Five soft polyurethane air tubes, 6 mm outside and 4 inside, run side by side up a hollow forearm. Someone will pull on them from the table, and the pull must stop here without shutting off the air.

The forearm has a flat saddle with five half-round grooves of 5.5 mm diameter at 7 mm pitch. Two M3 inserts lie flush in it, 21.5 mm to either side of the middle groove and level with the middle of the saddle's 10 mm height. Design the piece that presses the tubes into that saddle. M3x10 cap screws come from the open side, and 5 mm of each must enter its insert. There is 60 mm of width inside the forearm at the saddle. Indoor use, five a year.

A plain bar does it: 54 mm wide, 10 high and 12 deep, with five grooves of 5.5 mm at 7 mm pitch to match the saddle. When the faces meet, each 6 mm tube is squeezed by 0.5 mm. That grips it and leaves most of its 4 mm bore open, and the closed faces keep anyone from crushing it further.

The screw heads sit in counterbores 7 mm deep, which leaves 5 mm under the head and 5 mm of thread in the insert. Between screw hole and outermost groove almost 3 mm remains.

The bar bends between its two screws, so it is printed solid in PLA, standing on its edge. The layers then run from screw to screw, and the grooves stand upright and need no support. Its four outer corners are chamfered 1.5 mm.

The part in FreeCAD (millimetres):

```python
"""Tube clamp."""

import FreeCAD as App
import Part
from FreeCAD import Vector

SCREW_HOLE = 3.6
SCREW_BORE = 6.5
SCREW_GRIP = 5
DIGITS = ("index", "middle", "ring", "little", "thumb")  # the hand's five digits, with a tube for each; only their number counts here
PILOT_H = 1.5
TUBE_PITCH = 7
CLAMP_H = 10
CLAMP_W = 54
CLAMP_T = 12
CLAMP_SCREW_X = 21.5
CLAMP_GROOVE = 5.5  # squeezes the 6 mm tube


def screw_hole():
    """Along z through the bar, counterbored for the head; its origin lies PILOT_H inside the face that meets the saddle."""
    hole = Part.makeCylinder(SCREW_HOLE / 2, 4 * SCREW_GRIP, Vector(0, 0, -2 * SCREW_GRIP))
    bore = Part.makeCylinder(SCREW_BORE / 2, 40, Vector(0, 0, SCREW_GRIP - PILOT_H))
    return hole.fuse(bore).removeSplitter()


def tube_grooves():
    first_x = -TUBE_PITCH * (len(DIGITS) - 1) / 2
    return [
        Part.makeCylinder(CLAMP_GROOVE / 2, 8 * CLAMP_H, Vector(first_x + i * TUBE_PITCH, 0, -4 * CLAMP_H))
        for i in range(len(DIGITS))
    ]


clamp = Part.makeBox(CLAMP_W, CLAMP_T, CLAMP_H, Vector(-CLAMP_W / 2, -CLAMP_T, -CLAMP_H / 2))
clamp = clamp.makeChamfer(1.5, [e for e in clamp.Edges if e.BoundBox.YLength > CLAMP_T / 2])
clamp = clamp.cut(tube_grooves())
for x in (-CLAMP_SCREW_X, CLAMP_SCREW_X):
    place = App.Placement(Vector(x, -PILOT_H, 0), App.Rotation(Vector(1, 0, 0), 90))
    clamp = clamp.cut(screw_hole().transformed(place.toMatrix()))

result = clamp.removeSplitter()
Part.show(result)
```
